- Propeller for two of the four rotors of a 5-inch racing quadcopter. It turns clockwise seen from above.
- Thrust: 15 N in bursts at 30,000 rpm, with 0.17 N m at the shaft.
- Seat: flat, 11 mm across, with shallow grooves. This is the datum.
- Shaft: 5 mm, standing 13 mm above the seat, with an M5 nut 6 mm high.
- The motor lies wholly below the seat.
- The next rotor's axis is 136 mm away, and its propeller is the same size.
- Strikes on grass and branches are routine, and pilots treat propellers as consumables.
- 600 a year on new aircraft.

Blades that hit branches should bend before they break, and thin ones must fill completely in the mould. PA6 does both. It takes up moisture and softens, so strength and flex under thrust have to be tested.

I use three blades at 64.8 mm radius, which leaves 6.4 mm to the next disc.  Thickness falls from 1.4 mm at 30 mm radius to 0.7 mm at the tip, with a 0.35 mm trailing edge. At 42 mm radius the blade rises 3.8 mm over 12 mm, a pitch of about 84 mm.

A blade weighs about 0.9 g, centred near 28 mm, and pulls some 250 N at full speed. On about 20 mm² at the root that is 12 MPa. Thrust adds bending, roughly 5 N x 38 mm / 6 mm³ = 32 MPa. Fillets of 0.5 mm ease the corner.

The hub is 6.5 mm thick, so the nut gets its full thread. Six pockets from below keep its walls thin and limit sinking. Hub and pockets have 1° of draft. Under the blades the hub's draft runs the wrong way: the lower half of the mould draws downward there, and catches the hub by up to 4.5 mm x tan 1° = 0.08 mm. Widening the hub upward there would leave a step of up to twice that, 0.16 mm, at the blade roots. I keep the plain cone and have the hub pushed out over the catch while it is warm, after the upper half has opened. Even with no shrinkage to help, that squeezes the 4.1 mm between bore and rim by 0.08 / 4.1 = 2%, and unfilled PA6 springs back from that. The catch also keeps the part in the lower half, where the ejectors are. They push on the hub between the pockets, not on the thin blades, and their marks are sunk so that the seat stays flat.

The part in CadQuery (millimetres):

```python
"""Propeller CW."""

import math
import cadquery as cq

BLADES, HUB_D, HUB_H, PROP_BORE, DRAFT, ROOT_R = 3, 13.2, 6.5, 5.05, 1, 0.5
BLADE = [(4, 4.6, 5, -4.6, 1.6, 2.4, 0.9), (8, 5.5, 5.6, -5.7, 0.9, 2.2, 0.8), (13, 6.5, 6, -6.8, 0.4, 1.9, 0.55), (20, 7.5, 5.9, -7.5, 0.2, 1.7, 0.4),
         (30, 8.2, 5.9, -6.4, 0.6, 1.4, 0.35), (42, 7.8, 5.5, -4.2, 1.7, 1.1, 0.35), (53, 6.5, 4.6, -2.7, 2.2, 0.9, 0.35), (60, 4.8, 3.8, -2.2, 2.3, 0.8, 0.35),
         (63, 3.4, 3.4, -2, 2.3, 0.75, 0.35), (64.8, 1.4, 3, -1.5, 2.4, 0.7, 0.35)]
CAMBER = 0.035
SECTION = [(0, 0), (0.02, 0.4), (0.1, 0.78), (0.3, 1), (0.55, 0.92), (0.8, 0.58), (1, 0)]  # an aerofoil: share of the chord, share of the thickness
HUB_POCKET_D, HUB_POCKET_R, HUB_POCKET_H = 1.7, 4.55, 4.3  # coring


def blade_line(row, hand, face):
    """Points along the chord, leading edge first: the back (face 1), the underside (-1) or the camber line (0)."""
    x, y0, z0, y1, z1, thick, edge = row
    return [cq.Vector(x, hand * (y0 + (y1 - y0) * s), z0 + (z1 - z0) * s + 4 * CAMBER * (y0 - y1) * s * (1 - s)
                      + face * (thick * share + edge * s * (1 - share)) / 2) for s, share in SECTION]


def blade_section(row, hand):
    """Back, round nose, underside and trailing edge."""
    back, under = blade_line(row, hand, 1), blade_line(row, hand, -1)
    skins = [cq.Edge.makeSpline(points[1:], parameters=[math.sqrt(s) for s, _ in SECTION[1:]]) for points in (back, under)]
    nose = cq.Edge.makeSpline([back[1], back[0], under[1]], parameters=[-1, 0, 1])
    return cq.Wire.assembleEdges([*skins, nose, cq.Edge.makeLine(under[-1], back[-1])])


def make_propeller_cw():
    lean = math.tan(math.radians(DRAFT))
    blade = cq.Workplane(obj=cq.Solid.makeLoft([blade_section(row, -1) for row in BLADE]))

    # under the blades it is pushed out of the lower half of the mould over a slight undercut
    hub = cq.Solid.makeCone(HUB_D / 2, HUB_D / 2 - lean * HUB_H, HUB_H)
    prop = cq.Workplane(obj=hub).rotate((0, 0, 0), (0, 0, 1), 60)
    for i in range(BLADES):
        prop = prop.union(blade.rotate((0, 0, 0), (0, 0, 1), i * 360 / BLADES))
    roots = prop.faces("%CONE").val().innerWires()
    prop = prop.newObject([edge for root in roots for edge in root.Edges()]).fillet(ROOT_R)

    prop = prop.cut(cq.Workplane("XY").circle(PROP_BORE / 2).extrude(HUB_H))
    pocket = (
        cq.Workplane(obj=cq.Solid.makeCone(HUB_POCKET_D / 2, HUB_POCKET_D / 2 - lean * HUB_POCKET_H, HUB_POCKET_H))
        .faces(">Z").edges().fillet(ROOT_R)
        .val()
    )
    pockets = (
        cq.Workplane("XY")
        .polarArray(HUB_POCKET_R, 30, 360, 2 * BLADES)
        .eachpoint(lambda loc: pocket.moved(loc))
    )
    return prop.cut(pockets)


result = make_propeller_cw()
```
